- Front-left box and air plate of a drive tray; holds the release parts. 500,000 a year, 5–60 °C.
- Datum, mm: face's left edge x, face y, mid-height z.
- Steel channel: flanges inside z ±11.9 from y 8.6; 0.8 wall behind a 0.1 strip, seat y 18.1. Eight Ø2 peg heads hold the strip's spring fingers and stand 0.2 proud of the seat, at x 46.7, 57.6, 68.5 and 79.4, z ±9.9. Flange windows from y 12.2: x 2.4–5.7, 2.1 long; x 16.4–22.5, 1.5 long. Wall (x, z) can be pierced; vents behind x 38–86.
- Button 14.7×16.8 at x 20.1, pressed 2.5.
- Catch 3 thick, slides 2.5 left, nose out at right, y 4.1–5.8, 12.5 N forward. Its Ø3 spring ends at x 8.8, y 12.5.
- Light pipes 1.5×2.3 at (3.9, ±4.8), kept apart; film 7.1×19.9×0.25 over them, centre x 5.1.
- Lever end slants 30°, from x 28.8 at y −0.5. Pivot (x, y) 99.5, 9.2. Its post, x 33.6–36 with its back at y 7.3, stops on the housing 0.4° past shut, under a 30 N push. Its spring's foot rests on the plate's front at x 90–92, z 3.2.
- Air 0.6 l/s.

Guides, light rooms and an air grille in one piece call for injection moulding, in flame-retardant PC-ABS. I core it from behind, with a 2.4 mm front wall and 1.4 mm partitions, and slides form only the barbs and the openings round them.

The face is 27.5 mm wide and its right side slants at 30 degrees, parallel to the lever's end. That slanted wall stays solid in front of the catch, just beside its nose, so it backs the catch up when the lever pulls. Ribs above and below the button continue flush from its opening and guide it.

A 1.2 mm rib keeps the lights apart, a partition closes them off from the button, and funnels lead the pipe tips in during assembly.

The plate is 1.3 mm thick with about 5.2 cm² of hexagonal vents, so 0.6 l/s passes at 1.2 m/s. Barbs grip the flange windows by 0.35 mm. Three 2 mm pegs are heat-staked through the wall: the two beside the latch fit closely, and the far one has 0.5 mm of play for shrinkage.

CAD program (FreeCAD, mm):

```python
"""Housing."""

import FreeCAD as App
import Part
from FreeCAD import Vector
from math import cos, radians, sin, tan

HALF = 13                       # half the height of the bezel
DRAFT = 0.75
T = 0.8
FILM_R = 0.5
CLOSE_STAKE, WIDE_STAKE = (0.1, 1), (0.5, 1.2)
RIGHT = 104.3
FLANGE_Z = 12.7
WALL_BACK = 19
WALL_Y = WALL_BACK - T
WINDOW_Y = 10.3
SNAP_Y = 12.2
HEX_AF, HEX_PITCH, HEX_X, HEX_LIMIT = 3.75, 4.7, 41.2, 8.6
HEX_ROW = HEX_PITCH * sin(radians(60))
PLATE_FIELD = (38, 86)
SLOT_X, SLOT_Z = (43, 45.3), (-6, -4.6)         # the slot's top, and the cut-off cell above it
FOIL = 0.1
FINGER_PITCH = 10.9
FINGER_X = 14
FINGER_COUNT = 8
FINGERS_X = [FINGER_X + i * FINGER_PITCH for i in range(FINGER_COUNT)]
ROOT_Z = 9.9
ROOT_HEAD_D = 2
ROOTS = [(x, z) for x in FINGERS_X[3:7] for z in (ROOT_Z, -ROOT_Z)]     # the staked housing clamps the web under the others
BEZEL_D, FACE_W, SLANT = 8.2, 27.5, 30
BOX_W = FACE_W + BEZEL_D * tan(radians(SLANT))
FRONT_WALL, SIDE_WALL = 2.4, 1.4
SEAT_Y = WALL_Y - FOIL
SPIGOT_X, SPIGOT_Z, ROOM_Z = 1.3, 11.2, 10.1
PARTITION = (7.3, 8.7)
PLATE_Y, PLATE_END, PLATE_Z = 16.8, 96, 10.6
BARBS = ((4.05, 2.6), (19.45, 4.4))                         # x, width
BARB_Y, BARB_L, BARB_GRIP, SLIT = SNAP_Y + 0.1, 1.8, 0.35, 1
BRIDGE_X, BRIDGE_Y = (10.2, 29), (12, 16.2)                 # springy bridge under the right barb
CRANK_X, CRANK_Y = (3, 7), (15.8, 17.3)                     # cranked tongue under the left barb
PADS_X, BUFFER_Z, BUFFER_T = (9, 30.3), 5.5, 1.4
STOP_W, STOP_H, STOP_Z, STOP_END = 3.5, 2, 8.3, 22.7        # locating posts
LUG_H, LUG_Z, LUG_END = 2.6, 7.6, 20.2
PEG_D, PEG_END, PEG_CELL = 2.8, 21.8, (10, 1)
PLATE_STAKE_D, STAKE_CELLS = 2, ((-2, 1), (-2, -1), (10, -1))       # heat stakes beside the latch and at the plate's end
PLATE_FITS = (CLOSE_STAKE, CLOSE_STAKE, WIDE_STAKE)
GUIDE_T, GUIDE_END, FUNNEL = 1.2, 6, 0.7                    # ribs along the button, lead-in for the pipes
STATUS_X = 5.1
STATUS_W = 7.4
STATUS_H = 20.2
STATUS_CUT = 1.7
STATUS_DEPTH = 0.3
BUTTON_X, BUTTON_W, BUTTON_H, BUTTON_R = 20.1, 14.7, 16.8, 0.8
BUTTON_FRONT = 1.4
PLAY = 0.2
SURROUND = 1.2
CATCH_T = 3
CATCH_Y = 4.1
CATCH_STOP = 32.6
SPRING_OD = 3
SPRING_Y = 12.5
SPRING_X = (8.8, 17)
RETURN_CELL = (-5, 1)
PIVOT = Vector(99.5, 9.2, 0)
OVERTRAVEL = 0.4                                            # degrees past shut, so that the catch always drops in
BAR_FRONT = -0.5
TIP_X = 28.8
POST_X = 36
POST_BACK = 7.3
PIPE_W = 1.5
PIPE_H = 2.3
LAMP_X = 3.9
HEALTH_Z, ACTIVITY_Z = (4.55, 4.8), (1.05, -4.8)            # in the rail, at the window


def block(x0, x1, y0, y1, z0, z1):
    """A box between limits."""
    return Part.makeBox(x1 - x0, y1 - y0, z1 - z0, Vector(x0, y0, z0))


def drafted(x0, x1, y0, y1, z0, z1, angle=DRAFT):
    """A box between limits that narrows from y0 to y1."""
    inset = abs(y1 - y0) * tan(radians(angle))
    if y0 < y1:
        return Part.makeWedge(x0, y0, z0, z0 + inset, x0 + inset, x1, y1, z1, z1 - inset, x1 - inset)
    return Part.makeWedge(x0 + inset, y1, z0 + inset, z0, x0, x1 - inset, y0, z1 - inset, z1, x1)


def polygon(points):
    return Part.Face(Part.makePolygon(points + points[:1]))


def plan(points, half):
    """An outline in x and y, extruded both ways from the middle."""
    return polygon([Vector(x, y, -half) for x, y in points]).extrude(Vector(0, 0, 2 * half))


def rounded(x, y, w, h, r):
    """Wire of a rectangle in x and z with rounded corners."""
    arcs = []
    for start, right, up in ((0, 1, 1), (90, -1, 1), (180, -1, -1), (270, 1, -1)):
        cx, cz = x + right * (w / 2 - r), up * (h / 2 - r)
        angles = [radians(start + a) for a in (0, 45, 90)]
        arcs.append([Vector(cx + r * cos(a), y, cz + r * sin(a)) for a in angles])
    edges = []
    for i, arc in enumerate(arcs):
        edges.append(Part.Arc(*arc).toShape())
        edges.append(Part.makeLine(arc[2], arcs[(i + 1) % 4][0]))
    return Part.Wire(edges)


def film_outline(w, h, cut):
    """A rectangle with its lower right corner cut off."""
    return [(-w / 2, -h / 2), (w / 2 - cut, -h / 2), (w / 2, cut - h / 2), (w / 2, h / 2), (-w / 2, h / 2)]


def slant(y):
    """x of the lever's slanted tip."""
    return TIP_X + (y - BAR_FRONT) * tan(radians(SLANT))


def cell(column, row):
    return HEX_X + (column + row % 2 / 2) * HEX_PITCH, row * HEX_ROW


def honeycomb(field):
    """Vents between two limits of x, with lands at posts, pegs and stakes, and a slot beside the lower post."""
    lands = {(0, 2), (0, -2), (1, -2), PEG_CELL, RETURN_CELL, *STAKE_CELLS}
    cells = [cell(i, row) for row in range(-2, 3) for i in range(-8, 15) if (i, row) not in lands]
    depth = SEAT_Y - PLATE_Y
    radius = HEX_AF / 2 / cos(radians(30))
    corners = [(radius * cos(radians(a)), radius * sin(radians(a))) for a in range(30, 390, 60)]
    vents = []
    for x, z in cells:
        if field[0] < x < field[1]:
            outline = polygon([Vector(x + u, PLATE_Y, z + v) for u, v in corners])
            vents.append(outline.extrude(Vector(0, depth, 0)))
    return (
        Part.makeCompound(vents)
        .common(block(0, RIGHT, PLATE_Y, SEAT_Y, -HEX_LIMIT, HEX_LIMIT))
        .cut(block(HEX_X, HEX_X + HEX_PITCH, PLATE_Y, SEAT_Y, -HEX_LIMIT, SLOT_Z[1]))
        .fuse(block(*SLOT_X, PLATE_Y, SEAT_Y, -HEX_LIMIT, SLOT_Z[0]))
    )


def stake(point, d, fit, grip):
    """Plastic peg through the sheet; heat-staked, it fills its countersink."""
    play, flare = fit
    hole, head = d + play, d + flare
    sink = (head - hole) / 2
    back = Vector(0, 1, 0)
    shank = Part.makeCylinder(d / 2, grip - sink, point, back)
    return shank.fuse(Part.makeCone(hole / 2, head / 2, sink, point + back * (grip - sink), back))


def housing_rooms():
    # Light room, button room and the catch's channel, cored from behind
    depth = SEAT_Y - FRONT_WALL
    slope, floor = tan(radians(DRAFT)), CATCH_Y - 0.15
    track = BUTTON_W / 2 + PLAY + depth * slope     # the guide ribs run on flush from the button's opening
    slot = CATCH_T / 2 + PLAY + depth * slope
    edge = BUTTON_X + BUTTON_W / 2 + PLAY
    inner = BOX_W - SIDE_WALL

    rooms = drafted(SPIGOT_X - PLAY, PARTITION[0], SEAT_Y, FRONT_WALL, -ROOM_Z, ROOM_Z)
    for x0, x1, z0, z1 in (
        (BUTTON_X - track, BUTTON_X + track, -ROOM_Z, ROOM_Z),
        (PARTITION[1], inner, slot + SIDE_WALL, ROOM_Z),
        (PARTITION[1], inner, -slot, slot),
        (PARTITION[1], inner, -ROOM_Z, -slot - SIDE_WALL),
    ):
        rooms = rooms.fuse(drafted(x0, x1, SEAT_Y, FRONT_WALL, z0, z1))

    # the slanted wall stays, and bears the catch
    wall = plan([
        (edge, FRONT_WALL),
        (edge + (floor - FRONT_WALL) * slope, floor),
        (inner, BEZEL_D),
        (BOX_W, BEZEL_D),
        (BOX_W, FRONT_WALL),
    ], HALF)
    rooms = rooms.cut(wall)
    rooms = rooms.fuse(drafted(BUTTON_X, CATCH_STOP, SEAT_Y, floor, -slot, slot))

    # guide ribs above and below the button
    for limits in ((BUTTON_H / 2 + PLAY, SPIGOT_Z), (-SPIGOT_Z, -BUTTON_H / 2 - PLAY)):
        rib = drafted(BUTTON_X - GUIDE_T / 2, BUTTON_X + GUIDE_T / 2, FRONT_WALL, GUIDE_END, *limits)
        rooms = rooms.cut(rib)

    # rib that closes the pocket of the catch spring
    rib = drafted(
        sum(PARTITION) / 2, SPRING_X[0] + 2,
        FRONT_WALL, SPRING_Y - SPRING_OD / 2 - PLAY,
        -SIDE_WALL / 2, SIDE_WALL / 2,
    )
    rooms = rooms.cut(rib)

    # funnels for the pipes' tips
    w, h = PIPE_W + 0.3 + 2 * FUNNEL, PIPE_H + 0.3 + 2 * FUNNEL
    for z in (HEALTH_Z[1], ACTIVITY_Z[1]):
        funnel = drafted(
            LAMP_X - w / 2, LAMP_X + w / 2,
            FRONT_WALL, FRONT_WALL - FUNNEL / tan(radians(35)),
            z - h / 2, z + h / 2,
            35,
        )
        rooms = rooms.fuse(funnel)

    # rib between the two lights
    return rooms.cut(drafted(0.5, sum(PARTITION) / 2, FRONT_WALL, BEZEL_D, -0.6, 0.6))


inside = FLANGE_Z - T
buffer_y = POST_BACK + (PIVOT.x - slant(POST_BACK)) * sin(radians(OVERTRAVEL))
edge = BUTTON_X + BUTTON_W / 2 + PLAY

# bezel
housing = drafted(0, BOX_W + 1, BEZEL_D, 0, -HALF, HALF)
housing = housing.cut(
    plan([(FACE_W, 0), (BOX_W + 1, 0), (BOX_W + 1, BEZEL_D), (BOX_W, BEZEL_D)], HALF)
)
housing = housing.makeFillet(0.4, [e for e in housing.Edges if e.BoundBox.YMax < 0.01])

# spigot in the channel
housing = housing.fuse(
    plan([(SPIGOT_X, BEZEL_D), (BOX_W, BEZEL_D), (BOX_W + PLAY, SEAT_Y), (SPIGOT_X, SEAT_Y)], SPIGOT_Z)
)

# pads that centre it between the flanges
for x in PADS_X:
    housing = housing.fuse(block(x - 1, x + 1, BEZEL_D, WINDOW_Y, 0.1 - inside, inside - 0.1))

# openings that free bridge and tongue
for z in (ROOM_Z - PLAY, -SPIGOT_Z):
    for limits in (
        (*BRIDGE_X, BEZEL_D, BRIDGE_Y[0]),
        (*BRIDGE_X, BRIDGE_Y[1], SEAT_Y),
        (0, CRANK_X[1], BEZEL_D, BEZEL_D + SLIT),
        (CRANK_X[1] - SLIT, CRANK_X[1], BEZEL_D, CRANK_Y[0]),
        (*CRANK_X, CRANK_Y[0] - SLIT, CRANK_Y[0]),
        (0, CRANK_X[1], CRANK_Y[1], SEAT_Y),
    ):
        housing = housing.cut(block(*limits, z, z + SPIGOT_Z - ROOM_Z + PLAY))

for x, width in BARBS:
    for up in (1, -1):
        barb = polygon([
            Vector(x - width / 2, BARB_Y, up * SPIGOT_Z),
            Vector(x - width / 2, BARB_Y + BARB_L, up * SPIGOT_Z),
            Vector(x - width / 2, BARB_Y + 0.3, up * (inside + BARB_GRIP)),
            Vector(x - width / 2, BARB_Y, up * (inside + BARB_GRIP)),
        ])
        housing = housing.fuse(barb.extrude(Vector(width, 0, 0)))

# honeycomb plate
plate = block(BOX_W, PLATE_END, PLATE_Y, SEAT_Y, -PLATE_Z, PLATE_Z)
housing = housing.fuse(plate.cut(honeycomb(PLATE_FIELD)))

# room for the heads over the fingers' roots
room = ROOT_HEAD_D + 0.8
for x, z in ROOTS:
    housing = housing.cut(
        block(x - room / 2, x + room / 2, SEAT_Y - 0.25, SEAT_Y, z - room / 2, z + room / 2)
    )

for place, fit in zip(STAKE_CELLS, PLATE_FITS):
    x, z = cell(*place)
    housing = housing.fuse(stake(Vector(x, SEAT_Y, z), PLATE_STAKE_D, fit, FOIL + T))

# buffers that the closed lever meets
for z in (BUFFER_Z, -BUFFER_Z):
    housing = housing.fuse(
        drafted(BOX_W - 1, POST_X - 0.5, PLATE_Y, buffer_y, z - BUFFER_T / 2, z + BUFFER_T / 2)
    )

housing = housing.cut(housing_rooms())

# locating posts and lugs
for x, z, w, h, end in (
    (HEX_X, STOP_Z, STOP_W, STOP_H, STOP_END),
    (sum(PARTITION) / 2, LUG_Z, SIDE_WALL, LUG_H, LUG_END),
):
    for middle in (z, -z):
        housing = housing.fuse(
            drafted(x - w / 2, x + w / 2, SEAT_Y, end, middle - h / 2, middle + h / 2)
        )

peg_x, peg_z = cell(*PEG_CELL)
peg_l = PEG_END - SEAT_Y
peg = Part.makeCone(
    PEG_D / 2, PEG_D / 2 - peg_l * tan(radians(2)), peg_l,
    Vector(peg_x, SEAT_Y, peg_z), Vector(0, 1, 0),
)
peg = peg.makeFillet(0.6, [e for e in peg.Edges if e.BoundBox.YMin > PEG_END - 0.01])
housing = housing.fuse(peg)

# openings for the button and the pipes' tips
opening = Part.Face(rounded(BUTTON_X, 0, BUTTON_W + 2 * PLAY, BUTTON_H + 2 * PLAY, BUTTON_R))
housing = housing.cut(opening.extrude(Vector(0, FRONT_WALL, 0)))
w, h = PIPE_W + 0.3, PIPE_H + 0.3
for z in (HEALTH_Z[1], ACTIVITY_Z[1]):
    housing = housing.cut(
        block(LAMP_X - w / 2, LAMP_X + w / 2, 0, FRONT_WALL, z - h / 2, z + h / 2)
    )

# the button's recess runs out toward the lever
housing = housing.cut(
    block(BUTTON_X, BOX_W, 0, BUTTON_FRONT, -BUTTON_H / 2 - PLAY, BUTTON_H / 2 + PLAY)
)

# bevelled surround
surround_w = 2 * (BUTTON_W + 2 * PLAY + SURROUND)
surround_h = BUTTON_H + 2 * (PLAY + SURROUND)
surround_r = BUTTON_R + SURROUND
bevel = 0.6 * tan(radians(60))
outer = rounded(edge, 0, surround_w, surround_h, surround_r)
inner = rounded(edge, 0.6, surround_w - 2 * bevel, surround_h - 2 * bevel, surround_r - bevel)
housing = housing.cut(Part.makeLoft([outer, inner], True, True))

# recess for the status film
film = polygon([Vector(STATUS_X + u, 0, v) for u, v in film_outline(STATUS_W, STATUS_H, STATUS_CUT)])
film = film.extrude(Vector(0, STATUS_DEPTH, 0))
film = film.makeFillet(FILM_R, [e for e in film.Edges if e.BoundBox.YLength > STATUS_DEPTH / 2])
housing = housing.cut(film)

result = housing.removeSplitter()
Part.show(result)
```
